On a robot's motor shaft, turning at up to 6,500 rpm, this part keeps a belt from running off the open end of its pulley and also clamps the pulley to the shaft. From the pulley's end face, a recess of 22 mm diameter goes 3.5 mm deep, the shaft's tip with its M5 thread, 10 mm deep, lies another 0.5 mm down, the belt's back runs at 25 mm radius, and the nearest fixed wall passes 2.5 mm above. It comes off whenever the belt is changed, and 6,000 are needed a year.

A 1 mm disc is enough to guide the belt. At 53 mm across, it stands 1.5 mm above the belt's back. It cannot hold a screw head, though, and a raised head would strike the wall above. So the disc has a boss of 21.9 mm that sits in the pulley's recess, centres the disc and gives depth for a countersunk M5. The cone goes 2.85 mm deep and leaves 1.75 mm below it, and the head lies flush.

The boss is 3.6 mm long in a 3.5 mm recess. It therefore seats first, and the screw's force goes into the pulley's hub and not into the thin disc, which stays 0.1 mm off the teeth. The top lies 1.1 mm above the pulley, 1.4 mm below the wall.

All its surfaces are round about one axis, so it is turned complete from 6061 bar, then anodised.

CAD program (CadQuery, mm):

```python
"""Large pulley cap."""

import cadquery as cq

CLEARANCE = {2.5: 2.9, 3: 3.4, 4: 4.5, 5: 5.5, 6: 6.6, 8: 9}
SUNK_HEAD = 2.24  # ISO 10642, in diameters
BREAK = 0.3  # chamfer on turned edges

tip, end_m = 16, 5
belt_z, face, rim, rim_t, cap = 15, 10, 53, 1, 22

cap_top = belt_z + face / 2 + 0.1 + rim_t


def pulley_cap():
    """The pulley's second flange, which the shaft's end screw draws down; z = 0 on the motor's flange."""
    bottom, shoulder = tip + 0.5, cap_top - rim_t
    boss = (
        cq.Workplane("XY", origin=(0, 0, bottom))
        .circle(cap / 2 - 0.05)
        .extrude(shoulder - bottom)
        .faces("<Z").edges().chamfer(BREAK)
    )
    flange = (
        cq.Workplane("XY", origin=(0, 0, shoulder))
        .circle(rim / 2)
        .extrude(rim_t)
        .faces("<Z").edges().chamfer(BREAK)
    )
    return (
        flange.union(boss)
        .faces(">Z").workplane(origin=(0, 0, cap_top))
        .cskHole(CLEARANCE[end_m], SUNK_HEAD * end_m, 90)
    )


result = pulley_cap()
```
